- Closes the top of a motor's terminal box against splashing coolant, IP54, and comes off only with a tool.
- Datum: the centre of the box's rim, which is 240 × 278 mm with 10 mm corners.
- Six M5 threads in the rim, 10 mm deep: x = ±110 mm, y = −129, 0 and 129 mm.
- A foam gasket lies on the rim, 3 mm thick when free. It has to be squeezed to 2 mm and has 10 mm holes round the screws. On the centrelines it leaves 192 mm free across and 266 mm lengthwise.
- Inside are 220 V terminals. Their studs end 40 mm below the rim.
- The lid must be earthed to the box without a wire of its own.
- The motor's height limit leaves 6 mm above the rim.
- Quantity: 3,000 a year.

The lid has to press evenly on a long gasket and make electrical contact with the box. I die-cast it in A380, which forms plate, ribs and stops in one shot.

- **Plate:** 4 mm thick, with the rim's outline. The edge has 3° of draft and a 1.5 mm radius on top.
- **Stops:** a boss round each screw, 9 mm in diameter and 2 mm high, passes through the gasket's 10 mm hole and meets the rim. The foam is then squeezed from 3 to 2 mm, and the screws clamp metal and stay tight.
- **Ribs:** a cross below the plate, 5 mm deep, stiffens the wide middle. Its arms are 180 and 248 mm long, so they end inside the gasket.
- **Screw holes:** 5.5 mm, countersunk at 90° to 11.2 mm, so the heads don't stand out. The countersinks are masked when the lid is powder-coated. The screws touch bare metal there and earth the lid.

CAD program (CadQuery, mm):

```python
"""Lid. z = 0 is the plate's underside, 2 mm above the box's rim."""

import cadquery as cq

BOX_W = 240
BOX_L = 278
BOX_R = 10
LID_T = 4
GASKET_GAP = 2
LID_STOP_D = 9
LID_SCREWS = [(x * (BOX_W / 2 - 10), y * (BOX_L / 2 - 10)) for x in (-1, 1) for y in (-1, 0, 1)]


def rounded_rect(w, l, r):
    return cq.Sketch().rect(w, l).vertices().fillet(r)


def stop(d):
    """A boss under z = 0 that passes through a gasket, so that the screw clamps metal."""
    return cq.Solid.makeCone(
        d / 2, d / 2 - 0.2, GASKET_GAP, cq.Vector(0, 0, 0), cq.Vector(0, 0, -1)
    )


def lid_casting():
    lid = (
        cq.Workplane("XY")
        .placeSketch(rounded_rect(BOX_W, BOX_L, BOX_R))
        .extrude(LID_T, taper=3)
        .faces(">Z")
        .edges()
        .fillet(1.5)
    )
    for size in ((BOX_W - 60, 4), (4, BOX_L - 30)):  # ribs
        rib = (
            cq.Workplane("XY")
            .placeSketch(rounded_rect(*size, 1.5))
            .extrude(5, taper=5)
            .rotate((0, 0, 0), (1, 0, 0), 180)
        )
        lid = lid.union(rib)
    # the foot of the ribs
    lid = lid.edges(
        cq.selectors.BoxSelector(
            (-BOX_W / 2 + 15, -BOX_L / 2 + 5, -0.1),
            (BOX_W / 2 - 15, BOX_L / 2 - 5, 0.1),
            boundingbox=True,
        )
    ).fillet(1)
    stops = (
        cq.Workplane("XY")
        .pushPoints(LID_SCREWS)
        .eachpoint(lambda loc: stop(LID_STOP_D).moved(loc))
    )
    return lid.union(stops)


result = (
    lid_casting()
    .faces(">Z")
    .workplane(origin=(0, 0, LID_T))
    .pushPoints(LID_SCREWS)
    .cskHole(2 * 2.75, 2 * 5.6, 90)
)
```
